- Front of a robot's head, with two lit eyes and a mouth that an audience can make out across a hall. It comes off to reach the lamps and leads.
- Datum: the head's middle; x to the side, z up, y forward.
- It closes an eight-sided rim, 378.2 × 206.2 mm inside, corners cut at 45 degrees by 39.5. The rim's front edge is at y 90.
- The rim has 4.5 mm holes at y 81: at x ±110 on top and underneath, and at z -54 and 46 on both sides.
- Eye lamps: for 22.3 mm holes, collar 29 mm, 42 mm deep, about 20 g each.
- Indoors, touched by visitors. Five a year.

The face has to fill the rim, hold two light lamps and come off with a hex key. I fold it as a shallow pan from 0.91 mm aluminium. Eight flanges, 17 mm deep, slide into the rim and stiffen the thin front, which ends flush with the rim's edge. All eight stand 0.3 mm clear of the rim, which makes the pan 377.6 × 205.6 mm outside. At the rim's own 378.2 × 206.2 mm it would have no play, and folding can add a few tenths, which would jam it.

The flanges also take the fastening. Eight self-clinching M4 nuts sit in them behind the rim's holes, so the screws go in from outside and nothing has to be held inside a closed head. A small round relief at each corner keeps neighbouring bends from tearing into each other.

The eyes are 150 mm apart and 28 mm above the middle. The mouth is a grille of eleven upright slots, 36 × 6 mm at a pitch of 14, so it is 146 mm wide while 8 mm of metal stays between the slots. The laser cuts it along with the outline, at no extra step. The edges of outline and slots are broken by 0.2 mm.

The part in CadQuery (millimetres):

```python
"""Face panel."""

import math
import cadquery as cq

SKIN = 0.91  # aluminium 5052
BEND = 1  # inside radius
CORNER = BEND + SKIN  # outside radius
RELIEF = 1  # a corner's notch reaches this far past the bend
EDGE_BREAK = 0.2  # brushed onto the cut edges of large sheets that a hand meets; small ones are tumbled
CLINCH = 5.4  # hole
PANEL_HOLE = 22.3

HEAD_W = 380
HEAD_H = 208
HEAD_D = 180
HEAD_CUT = 40
HEAD_FLANGE = 17
FACE_PLAY = 0.3  # between each flange and the rim, so that the face slides in and out
EYES = [(x, 28) for x in (75, -75)]
MOUTH_SLOTS, MOUTH_PITCH, MOUTH_SLOT, MOUTH_Z = 11, 14, (36, 6), -48
SCREW_Y = HEAD_D / 2 - 9


def flange(a, b):
    """A flange bent back from the edge between two corners of the face."""
    along = a - b
    outward = cq.Vector(0, -1, 0).cross(along)
    s = math.sqrt(0.5)
    return (
        cq.Workplane(cq.Plane((a + b) / 2, outward, along))
        .moveTo(0, 0)
        .threePointArc((CORNER * s, CORNER * (1 - s)), (CORNER, CORNER))
        .lineTo(CORNER, HEAD_FLANGE)
        .lineTo(BEND, HEAD_FLANGE)
        .lineTo(BEND, CORNER)
        .threePointArc((BEND * s, CORNER - BEND * s), (0, SKIN))
        .close()
        .extrude(along.Length / 2 - RELIEF, both=True)
    )


def octagon(inset=0):
    """The head's corners, from the right side over the top."""
    x, z, cut = HEAD_W / 2 - inset, HEAD_H / 2 - inset, HEAD_CUT - inset * (2 - math.sqrt(2))
    upper = [(x, z - cut), (x - cut, z), (cut - x, z), (-x, z - cut)]
    return upper + [(-u, -v) for u, v in upper]


def head_pan(play=0):
    """An eight-sided pan that fits into the rim at the front."""
    points = octagon(SKIN + play + CORNER)
    plane = cq.Workplane("XZ", origin=(0, HEAD_D / 2, 0))
    pan = plane.polyline(points).close().extrude(SKIN)
    pan = pan.cut(plane.pushPoints(points).circle(RELIEF).extrude(SKIN))
    corners = [cq.Vector(x, HEAD_D / 2, z) for x, z in points]
    for a, b in zip(corners, corners[1:] + corners[:1]):
        pan = pan.union(flange(a, b))
    return pan


def is_cut_edge(edge):
    """Takes the outline and the slots, but not the round holes, the corners through the sheet or the bend lines."""
    bend_line = (
        edge.geomType() == "LINE"
        and edge.Length() > MOUTH_SLOT[0]
        and edge.Center().y > HEAD_D / 2 - HEAD_FLANGE / 2
    )
    return not edge.IsClosed() and abs(edge.Length() - SKIN) > 0.001 and not bend_line


front = cq.Workplane("XZ", origin=(0, HEAD_D / 2, 0))
mouth = (
    front.center(0, MOUTH_Z)
    .rarray(MOUTH_PITCH, 1, MOUTH_SLOTS, 1)
    .slot2D(*MOUTH_SLOT, 90)
    .extrude(SKIN)
)
eyes = front.pushPoints(EYES).circle(PANEL_HOLE / 2).extrude(SKIN)

# Screw holes in the flanges: top and bottom, then both sides
upright_screws = (
    cq.Workplane("XY")
    .pushPoints([(x, SCREW_Y) for x in (-110, 110)])
    .circle(CLINCH / 2)
    .extrude(HEAD_H / 2, both=True)
)
side_screws = (
    cq.Workplane("YZ")
    .pushPoints([(SCREW_Y, z) for z in (-54, 46)])
    .circle(CLINCH / 2)
    .extrude(HEAD_W / 2, both=True)
)

face = head_pan(FACE_PLAY).cut(mouth).cut(eyes).cut(upright_screws).cut(side_screws)

result = face.edges().filter(is_cut_edge).chamfer(EDGE_BREAK)
```
